A hoist runway in an anodizing hall needs a horizontal arm that carries one rail and braces it to the wall. Twelve are needed a year.

Measured from the inner face of the wall plate:
- A wall plate, 250 mm square, takes the arm's outer end at 0.
- A vertical hanger, 80 mm square, has its centre at 1,110 mm. It stands against one side of the arm and is welded to it.
- The rail's centre is at 1,250 mm. The rail is 120 mm wide and sits on a welded seat, 180 mm long along the rail, on top of the arm.

The hoist's wheels and the rail put up to 10.2 kN on the seat, downward. The air carries acid and caustic mist, and the arm is never taken down for repainting inside.

The load sits 140 mm beyond the hanger's centre, so the arm is a short cantilever there: 10.2 kN × 0.14 m = 1.4 kNm. An 80 × 80 × 5 tube in S355 sees about 42 MPa. Its 80 mm side also matches the hanger, which gives a flat face for that weld.

The tube is sawn square to 1,310 mm. That runs from the wall plate to the rail's inner edge, so the seat is supported across its full 120 mm width.

Mist would rust an open tube from within, so the wall plate closes one end and a welded cap the other. One 10 mm hole in the underside, at mid-length, lets hot air out during welding. Left open, it would let mist in to bare steel that is never repainted. So once all other welds are done and the tube is cool and dry, a 10 mm steel plug is welded into the hole, all round and tight. The tube is then sealed and needs no drain. The arm is painted after welding.

CAD program (FreeCAD, mm):

```python
"""Right bracket. x = 0 is its capped end, at the rail's inner edge; the wall plate's inner face is at x = length. z is up.

RAIL_X and WALL_X are measured from the middle of the hoist.
"""

import FreeCAD as App
import Part
from FreeCAD import Vector

HANGER = (80, 80, 5, 8)  # w, h, wall, r
VENT_D = 10  # lets hot air out during welding; a steel plug is welded in last
RAIL_X = 2050
RAIL_W = 120
RAIL_EDGE = RAIL_X - RAIL_W / 2
WALL_X = 3300


def rounded_bar(w, h, r, length):
    """A solid bar along x, with its four long edges rounded."""
    bar = Part.makeBox(length, w, h, Vector(0, -w / 2, -h / 2))
    long_edges = [e for e in bar.Edges if e.BoundBox.XLength > length / 2]
    return bar.makeFillet(r, long_edges)


def hollow(tube, length):
    """A rectangular hollow section."""
    w, h, wall, r = tube
    outer = rounded_bar(w, h, r, length)
    inner = rounded_bar(w - 2 * wall, h - 2 * wall, r - wall, length)
    return outer.cut(inner)


length = WALL_X - RAIL_EDGE

w, h, wall, r = HANGER
piece = hollow(HANGER, length)
vent = Part.makeCylinder(VENT_D / 2, wall, Vector(length / 2, 0, -h / 2))

result = piece.cut(vent)
Part.show(result)
```
